A sitter reaches under the chair and turns this part (50,000 a year) by hand to squeeze a coil spring, 52 mm outside and 36 mm inside, that presses down on it with up to 2.7 kN through a thrust bearing 35 x 52 mm and 4 mm high. It runs on a hanging M8 bolt whose end lies 8 to 17 mm above the bearing's seat, and a lock nut on that end must pass inside it and stay within reach of a socket. A fixed skirt, 62.4 mm inside, covers the spring from above; its lower edge comes between 31 and 49.5 mm above the bearing's seat and its ceiling no lower than 52.9 mm, and no coil may show between the two.

The bolt ends above the bearing's seat, so the thread has to stand higher still, inside the spring. The knob is therefore a cup with a hollow central tower, moulded in PA6-GF30 around a steel M8 nut.

The spring pushes the knob down against the nut, so 4 mm of plastic lies over the nut's top. The tower's wall beside the nut has about 200 mm², and 2.7 kN pulls it with 13 MPa. The tower tapers from 32.6 to about 21 mm across, clear of the coils. Its bore opens from 20 to 25 mm for the lock nut and a socket.

The 4 mm floor seats the bearing, and the cup's wall centres it with 0.5 mm to spare. The wall rises 50 mm above the seat, enough to stay inside the skirt at the lowest setting and clear its ceiling at the highest. It is 60 mm over 24 flutes for grip.

The part in CadQuery (millimetres):

```python
"""Tension knob, upright, with z = 0 at its underside; the bearing's seat is at z = 4."""

import math
import cadquery as cq

RACE_BORE = 35
KNOB_D = 60
KNOB_H = 54
KNOB_FLOOR = 4
KNOB_FLUTES = 24
KNOB_NUT_Z = 34
KNOB_LIP = 2
KNOB_CAP = 4
NUT_H = 6.8


def tan(degrees):
    return math.tan(math.radians(degrees))


def turned(profile):
    """A solid about z from corners (radius, z, fillet)."""
    sketch = cq.Sketch().polygon([c[:2] for c in profile + profile[:1]])
    for x, z, *radius in profile:
        if radius:
            corner = cq.selectors.NearestToPointSelector((x, z, 0))
            sketch = sketch.reset().vertices(corner).fillet(radius[0])
    return cq.Workplane("XZ").placeSketch(sketch.reset()).revolve(360, (0, 0, 0), (0, 1, 0))


KNOB_TOWER = KNOB_NUT_Z + NUT_H + KNOB_CAP


def knob_body():
    r, lean, lip = KNOB_D / 2 - 0.8, KNOB_H * tan(0.7), KNOB_NUT_Z - KNOB_LIP
    body = turned([(12.5, 0, 1), (r - lean, 0, 2.5), (r, KNOB_H), (r - 2, KNOB_H), (r - 2 - lean, KNOB_FLOOR, 0.5), (RACE_BORE / 2 - 1.2, KNOB_FLOOR, 1.2),
                   (13.7, lip - 3), (10.6, lip + 3), (10.3, KNOB_TOWER, 2), (4.3, KNOB_TOWER), (4.3, KNOB_NUT_Z + 1), (5, KNOB_NUT_Z), (5, lip), (7.7, lip), (10, lip - 4)])
    length = KNOB_H - 3
    rib = cq.Solid.makeCone(1.5, 1.5 - length * tan(0.7), length, cq.Vector(0, 0, 0), cq.Vector(0, 0, -1))
    ribs = (
        cq.Workplane("XY", origin=(0, 0, KNOB_H))
        .polarArray(r - 0.7, 0, 360, KNOB_FLUTES)
        .eachpoint(lambda loc: rib.moved(loc))
    )
    return body.union(ribs)


def make_nut():
    return cq.Workplane("XY").polygon(6, 2 * 6.5 / math.cos(math.radians(30))).extrude(NUT_H)


# The thrust bearing under the spring lies on the floor, so little but the thread rubs: at 2.7 kN it takes about 2.2 N m (friction 0.15); the M8 nut is moulded into the tower
result = knob_body().cut(make_nut().translate((0, 0, KNOB_NUT_Z)))
```
